This winch winds a 0.5 mm braided tendon for a soft robot hand; a hundred are made a year. It mounts on a servo horn 22 mm across, with four M2 threads 4 mm deep on a 16 mm circle. The tendon arrives in a plane 3.5 mm from the horn's face. Up to 59 mm must be wound within 300 degrees of turn, and within 2.5 s at 94 degrees/s. A lasting torque of 0.3 N m must give at least 14 N of pull, and the peak pull is 20 N. The line's end has to be secured without carrying that full pull. A deck 29.5 mm above the servo's axis limits the radius. Use is dry and indoors.

The pull allows a line radius of at most 0.3 / 14 = 21.4 mm, and the speed asks for at least 14.4 mm. I take a 40 mm drum. The groove's floor is 1 mm wide and holds only two turns side by side, so with four dead turns on the drum the working line lies in a second layer, at about 20.75 mm. That gives 14.5 N and winds 59 mm in 163 degrees, or 1.7 s.

The winch is printed in solid PETG on the face that meets the horn. Its groove has 45 degree flanks, so it needs no support. The rims are 44 mm across and the width is 7 mm, which puts the groove's middle 3.5 mm from the horn.

Four dead turns stay on the drum. At a friction of 0.1 they cut 20 N to 20 / e^2.5 = 1.6 N. The end leaves the groove through a 2 mm eye and is tied under a screw head. The heads sit in counterbores 2 mm deep, so M2 x 8 screws reach 3 mm into the horn.

The model, in CadQuery:

```python
"""Winch. z = 0 lies on the horn. The groove's flanks stand at 45 degrees; the tendon comes out through the eye and is tied under a screw."""

import cadquery as cq

EDGE = 0.4
M2_CLEAR = 2.4
HORN_PCD = 16
WINCH_D, DRUM_D, WINCH_W, WINCH_LIP = 44, 40, 7, 1
WINCH_CBORE_D = 5
WINCH_CBORE_H = 2
EYE_D, EYE_R = 2, 19.5


def turned(profile):
    """The half section (r, z) of a round piece."""
    return cq.Workplane("XZ").polyline(profile).close().revolve(360, (0, 0, 0), (0, 1, 0))


flank = (WINCH_D - DRUM_D) / 2
rim = [(WINCH_D / 2, 0), (WINCH_D / 2, WINCH_LIP), (DRUM_D / 2, WINCH_LIP + flank)]
winch = (
    turned([(0, 0), *rim, *((r, WINCH_W - z) for r, z in rim[::-1]), (0, WINCH_W)])
    .edges(">Z")
    .chamfer(EDGE)
    .faces(">Z")
    .workplane(origin=(0, 0, WINCH_W))
    .polarArray(HORN_PCD / 2, 0, 360, 4)
    .cboreHole(M2_CLEAR, WINCH_CBORE_D, WINCH_CBORE_H, WINCH_W)
    .faces(">Z")
    .workplane(origin=(0, 0, WINCH_W))
    .pushPoints([(0, -EYE_R)])
    .hole(EYE_D, WINCH_W - WINCH_LIP - flank)
)

result = winch
```
